Between the lever of a foot-worked key and the footswitch below it we need a pressure piece. Datum: the pedal's lid, on the switch axis, with the key released.

The switch plunger is a plain 9.5 mm rod that ends at z 13.7. The lever's flat tip, a round eye 12 mm wide, must bear at z 18.7. Under the eye hangs a screw head, 7.6 mm wide and 2.2 mm high, which must never carry the downward load. Everything moves down 2.2 mm together. The switch's bush ends at z 3.5 and must not be touched.

It takes 700 N from a foot. When the knob is kicked sideways with 100 N, this piece should catch the screw head before the lever bends far. It must stay on the plunger, yet come off for repair. Up to 25 mm diameter is free. It shows, in dry indoor use; 2,000 a year.

This is a bar-turned part: aluminium 6061-T6, 16 mm across and 12 mm high, left uncoated. It is bored from one end, turned round for the other, then cross-tapped.

The lower bore is 9.6 mm wide and 7 mm deep, so the plunger's end carries the load and the top comes out at z 18.7. The upper recess is also 9.6 mm wide, and 2.8 mm deep. With the key down, the screw head hangs in it with 0.6 mm below and 1 mm all round, so it carries no weight but meets the wall in a kick.

The eye bears on the ring between 9.6 and 12 mm, about 41 mm², so 700 N makes 17 MPa. The web between the bores is 2.2 mm thick and sees 700 / 66 = 11 MPa of shear.

An M3 set screw through the 3.2 mm wall, 3.5 mm from the lower end, holds the cap on the plunger. At full stroke 1 mm remains above the bush.

The model, in OpenSCAD:

```openscad
// Cap. z = 0 is its lower end, 6.7 mm above the lid with the key released.

$fn = 96;
eps = 0.01;

TOP_Z = 39;
STROKE = 2.2;
PLUNGER_D = 9.5;
PLUNGER_TOP = 13.7;
BASE_H = 11;
BASE_Z = TOP_Z + BASE_H;
PIVOT_H = 15;
PIVOT_Z = BASE_Z + PIVOT_H;
LEVER_T = 3;
CRANK_DROP = 8;
EYE_Z = -CRANK_DROP - LEVER_T / 2;
CAP_D = 16;
CAP_H = 12;
BREAK = 0.5;
CAP_Z = PIVOT_Z + EYE_Z + STROKE - CAP_H;
CAP_BORE = PLUNGER_D + 0.1;
CAP_DEPTH = TOP_Z + PLUNGER_TOP - CAP_Z;
GRUB_Z = 3.5;
HEAD_ROOM = 2.8; // the knob screw's head lies in the cap, which stops a sideways kick

module cap() {
    difference() {
        rotate_extrude()
            polygon([
                [0, 0],
                [CAP_D / 2 - BREAK, 0],
                [CAP_D / 2, BREAK],
                [CAP_D / 2, CAP_H - BREAK],
                [CAP_D / 2 - BREAK, CAP_H],
                [0, CAP_H]
            ]);
        translate([0, 0, CAP_H - HEAD_ROOM])
            cylinder(d = CAP_BORE, h = HEAD_ROOM + eps);
        translate([0, 0, -eps])
            cylinder(d = CAP_BORE, h = CAP_DEPTH + eps);
    }
}

// M3 set screw
module grub() {
    translate([0, 0, GRUB_Z])
        rotate([-90, 0, 0])
            cylinder(d = 3, h = CAP_D / 2 + eps);
}

difference() {
    cap();
    grub();
}
```
